- Upright wall between two columns of plug-in power supplies, three supplies high, at the rear of a server.
- Datums: the floor's top face, and the inner face of the rear panel, where the wall ends.
- Height between floor and roof: 125.2 mm. Depth available: 183.8 mm.
- Supplies are 73.5 mm wide at 75.5 mm pitch, which leaves 2 mm between columns.
- Two steel shelves, 1.2 mm thick, cross the wall with their top faces 42 and 84 mm above the floor. Each may be slotted over half its depth.
- Each supply has a spring latch on one side. Its tooth stands 1.4 mm proud and is 8 mm high, centred 20, 62 and 104 mm above the floor. It lies 6.4 to 11.8 mm ahead of the rear panel and must catch on this wall.
- A supply weighs 1.1 kg and is changed by hand.
- 6,000 a year.

Only 2 mm separates the supplies, so the wall is flat 1.2 mm galvanised steel with no flanges. That leaves 0.4 mm on each side.

The shelves have to cross it. Two slots, 1.4 mm high, run 92 mm in from the front edge, and the shelves are slotted from the other end. The pieces slide together like a bottle crate and hold each other upright before welding.

Near the rear edge are three windows, 7 x 9 mm, one for each latch. The tooth crosses the 0.4 mm gap and enters the sheet by 1 mm. Its square face then has 0.4 mm of play before it meets the window's edge, and there is 0.5 mm above and below it.

The outline is all straight cuts, so a laser makes it from sheet without a tool of its own.

The model, in FreeCAD:

```python
"""Supply divider.

The floor's top face is at z = 1.2, the rear panel's inner face at y = 909; y runs rearward.
"""

import FreeCAD as App
import Part
from FreeCAD import Vector

T = 1.2
REAR_Y = 909
PSU = (73.5, 185, 40)
PSU_Z = [T + 42 * k for k in range(3)]
PSU_Y = REAR_Y + T - PSU[1]
PSU_TOP = PSU_Z[2] + PSU[2]

divider = Part.makeBox(T, REAR_Y - PSU_Y, PSU_TOP, Vector(-T / 2, PSU_Y, T))

shelf_slots = [
    Part.makeBox(2 * T, 92, T + 0.2, Vector(-T, PSU_Y, z - T / 2 - (T + 0.2) / 2))
    for z in PSU_Z[1:]
]

latch_windows = [
    Part.makeBox(2 * T, 7, 9, Vector(-T, REAR_Y - 9.5 - 7 / 2, z + PSU[2] / 2 - 9 / 2))
    for z in PSU_Z
]

result = divider.cut(shelf_slots + latch_windows)
Part.show(result)
```
